We need a seal for each end of a gripper's hollow beam, between the sawn beam and a flat end block of the same 120 × 46 mm outline.

From the centre of the end face, the beam's middle hollow spans x ±16 and y −19 to 17. It holds a vacuum of 0.6 bar. Two side hollows, x 20 to 50 on either side and y −19 to 9, stay at room pressure. Four M5 screws at (±54.5, ±16) pull the joint together.

The seal must not stand out beyond the beam. It lives in carton dust at 5 to 40 °C. With two ends to each gripper, that makes 400 a year.

A sawn face against a hard block needs something soft between them, so I cut the seal from 2 mm NBR sheet by laser. Squeezed by a fifth, to 1.6 mm, it fills the saw marks.

Without windows, the sheet would be squeezed only where it lies on the beam's metal, about 2,150 mm². Three windows bring that down to about 1,700 mm², so the four screws press the rubber about a quarter harder.

The strips between the windows are 6 mm wide. They cover the 4 mm webs beside the vacuum hollow with 1 mm over on each side. The top and bottom strips are 5 mm. The ends are 9 mm wide and hold the slots for the screws. The side windows run up past their hollows onto solid metal, which does no harm because there is no vacuum there.

Rubber keeps its volume, so a sheet cut to the full 120 × 46 mm and squeezed by a fifth would stand out beyond the beam, by up to about 1 mm along the long sides and 2 mm at the ends. The outline is therefore 116 × 44 mm, which leaves the bulge that much room. Round screw holes would have only 0.75 mm of rubber outside them, so they are slots 5.5 mm wide, open to the ends. Round the vacuum, the narrowest strip still has 3 mm on metal, below the middle hollow.

The part in CadQuery (millimetres):

```python
"""Beam gasket."""

import cadquery as cq

GASKET_T = 2
CLEAR = {3: 3.4, 4: 4.5, 5: 5.5, 6: 6.6, 8: 9, 10: 11, 12: 13.5, 16: 17.5, 20: 24}
BEAM_W = 120
BEAM_H = 46
BULGE_END, BULGE_SIDE = 2, 1  # room for the squeezed rubber at each end and along each long side
BEAM_SCREWS = [(x, y) for x in (-54.5, 54.5) for y in (-16, 16)]
BEAM_CELLS = [(-50, -20), (-16, 16), (20, 50)]
w = BEAM_W
h = BEAM_H
t = GASKET_T

plate = (
    cq.Workplane("XY")
    .rect(w - 2 * BULGE_END, h - 2 * BULGE_SIDE)
    .extrude(t)
    .edges("|Z")
    .fillet(1)
)

for x, y in BEAM_SCREWS:  # slots, open to the ends
    end = w / 2 if x > 0 else -w / 2
    slot = (
        cq.Workplane("XY")
        .center((x + end) / 2, y)
        .slot2D(abs(end - x) + CLEAR[5], CLEAR[5])
        .extrude(t)
    )
    plate = plate.cut(slot)

for x0, x1 in BEAM_CELLS:
    window = (
        cq.Workplane("XY")
        .center((x0 + x1) / 2, 0)
        .rect(x1 - x0 - 2, h - 12)
        .extrude(t)
        .edges("|Z")
        .fillet(2)
    )
    plate = plate.cut(window)

result = plate
```
